This rod pushes a swinging steel tail up against a stop, and sometimes pulls it down. Heights are from the shoulder where the rod sits on its piston, with the piston at the bottom.

- Piston: 9 mm pilot bore, 3.5 mm deep, then an M8 thread to 14 mm below the shoulder.
- Guide, seal and scraper: for a 16 mm rod, from 17 to 38 mm. The rod travels 14 mm up through them.
- Tail: a flat hard face at 56 mm, which tilts from 0 to 2.9 degrees as it rises.
- Fork fixed to the tail: 4 mm thick, slot 13 mm wide, from 5 to 9 mm under that face. It shifts up to 2 mm sideways and must not rub on the rod.
- Push 1,825 N. Weld spatter settles on the rod. 200 a year.

Pushing on a tilting face with a flat end would load the rod's edge. The end is therefore a crown of 50 mm radius, and contact moves only 50 x sin 2.9° = 2.5 mm off the axis. The crown's centre lies 6 mm above the shoulder, which is inside the guide at full stroke, so the push doesn't cock the rod.

Contact pressure there is about 1.2 GPa, so the head is induction hardened. The material is C45, turned. The running face is also hardened, then ground and hard chromed to 15.94 mm against spatter and scraper. It runs from the shoulder to 43 mm.

For the pull, a head 4 mm high stands over a neck 8 mm across and 5 mm long. The fork has 1 mm of play under the head and 2.4 mm on each side of the neck. Under the push the neck carries 36 MPa of compression. At full tilt the contact lies 2.5 mm off the axis, which adds up to 1,825 x 2.5 / 50.3 = 91 MPa of bending. That makes 127 MPa, and C45 yields at over 300 MPa. Below the shoulder a pilot centres the rod, and a relief ends the M8 thread.

The model, in build123d:

```python
"""Piston rod."""

from math import asin, cos
from build123d import *

PIVOT_Z = 677  # the tail's pivot above the floor; CROSS_TOP and TAIL_TOP are measured from it
CROSS_TOP = -105
TAIL_TOP = -5
TIE_T = 10
LEAD_IN = 0.5
PAD_H = 26
BASE_H = 15
BASE_RECESS = 3
BASE_FLOOR = BASE_H - BASE_RECESS
PISTON_H = 11
WELL_DEEP = 15
ROD_D, ROD_PLAY, ROD_PILOT, ROD_PILOT_PLAY, ROD_PILOT_L = 16, 0.06, 9, 0.04, 3
ROD_THREAD, ROD_THREAD_L, ROD_NECK, ROD_NECK_L = 8, 9, 6.2, 2
ROD_ROOT = 0.5  # radius in the thread's relief and under the shoulder
ROD_STUD = ROD_PILOT_L + ROD_NECK_L + ROD_THREAD_L
ROD_CROWN = 50  # its centre lies within the guide at full stroke, so the push doesn't cock the rod
ROD_HEAD, ROD_WAIST, ROD_WAIST_L, ROD_WAIST_R = 4, 8, 5, 1.5
BASE_Z = PIVOT_Z + CROSS_TOP + PAD_H
FLOOR_Z = BASE_Z + BASE_FLOOR
WELL_Z = FLOOR_Z + PISTON_H - WELL_DEEP
ROD_L = PIVOT_Z + TAIL_TOP - TIE_T - WELL_Z


def round_corners(sketch, corners):
    for point, r in corners:
        fillet(sketch.vertices().sort_by_distance((*point, 0))[0], r)


ROD_TIP = (ROD_D - ROD_PLAY) / 2 - LEAD_IN
ROD_SAG = ROD_CROWN * (1 - cos(asin(ROD_TIP / ROD_CROWN)))


def rod_section(stock=0):
    """From the threaded end to the rim of the crown; the shoulder lies on z = 0."""
    r, p, t, n, c = (ROD_D - ROD_PLAY) / 2 + stock, (ROD_PILOT - ROD_PILOT_PLAY) / 2, ROD_THREAD / 2, ROD_NECK / 2, LEAD_IN
    neck, w, head, foot = ROD_THREAD_L - ROD_STUD, ROD_WAIST / 2, ROD_L - ROD_HEAD, ROD_L - ROD_HEAD - ROD_WAIST_L
    return [(0, -ROD_STUD), (t - 2 * c, -ROD_STUD), (t, 2 * c - ROD_STUD), (t, neck), (n, neck), (n, -ROD_PILOT_L), (p, -ROD_PILOT_L), (p, 0), (r, 0),
            (r, foot - r + w), (w, foot), (w, head), (r, head), (r, ROD_L - ROD_SAG - c - stock), (ROD_TIP, ROD_L - ROD_SAG)]


section = rod_section()
with BuildPart() as rod:
    with BuildSketch(Plane.XZ) as half:
        with BuildLine():
            Polyline((0, ROD_L), *section)
            TangentArc((0, ROD_L), section[-1], tangent=(1, 0))
        make_face()
        round_corners(half, [(corner, ROD_ROOT) for corner in (*section[4:6], section[7])] + [(corner, ROD_WAIST_R) for corner in section[10:12]])
    revolve(axis=Axis.Z)

result = rod.part
```
